Along each side of a battery cabinet's base, a rail joins the front and rear cross beams, which are 710 mm apart and end in a 2 mm floor and a 30 mm high side wall. Measured from the rail's front end, outer face and underside, two uprights stand on it at height 30, centred 43 mm from either end and covering 6 to 30 mm inboard; each brings up to 2.1 kN, carried by feet 32 mm beyond the rail's ends. Two castor bearers, 120 mm wide, reach into its inner side between heights 3 and 28, centred 70 mm from the ends, and a floor plate rests on its top from 15 mm inboard. The cabinet stands indoors, and 4,000 rails are needed a year.

The rail has to continue the beams' floor and side wall, offer a ledge for the uprights and let the bearers in from the inside. A channel open inward does all three. I make it 30 mm high with both legs 30 mm wide, so the top leg ends flush with the uprights' inner face.

In 2 mm DC01 the legs leave 26 mm between them, enough for the 25 mm bearers. With 2.1 kN acting 75 mm from the foot, the bending moment is at most 158 Nm. On a section modulus of about 1,690 mm³ that gives roughly 93 MPa, which mild steel carries easily.

The blank is laser-cut and folded twice, with a gooseneck punch to clear the first leg. It is 710 mm long and has no holes, because everything is welded to it. Powder coating follows once the frame is complete.

CAD program (CadQuery, mm):

```python
"""Bottom rail. The origin is at mid-length, on the outer face and the underside; inboard is -X."""

import cadquery as cq

WIDTH = 500
DEPTH = 830
T_FRAME = 2
RING_H = 30
POST_D = 60
UPRIGHT_X = 220
RAIL_L = DEPTH - 2 * POST_D

top = WIDTH / 2 - UPRIGHT_X

# Folded sheet with an inside radius of one thickness
inside = (
    cq.Workplane("XY", origin=(-top, 0, T_FRAME))
    .box(top - T_FRAME, RAIL_L, RING_H - 2 * T_FRAME, centered=(False, True, False))
    .edges("|Y and >X")
    .fillet(T_FRAME)
)

result = (
    cq.Workplane("XY", origin=(-top, 0, 0))
    .box(top, RAIL_L, RING_H, centered=(False, True, False))
    .edges("|Y and >X")
    .fillet(2 * T_FRAME)
    .cut(inside)
)
```
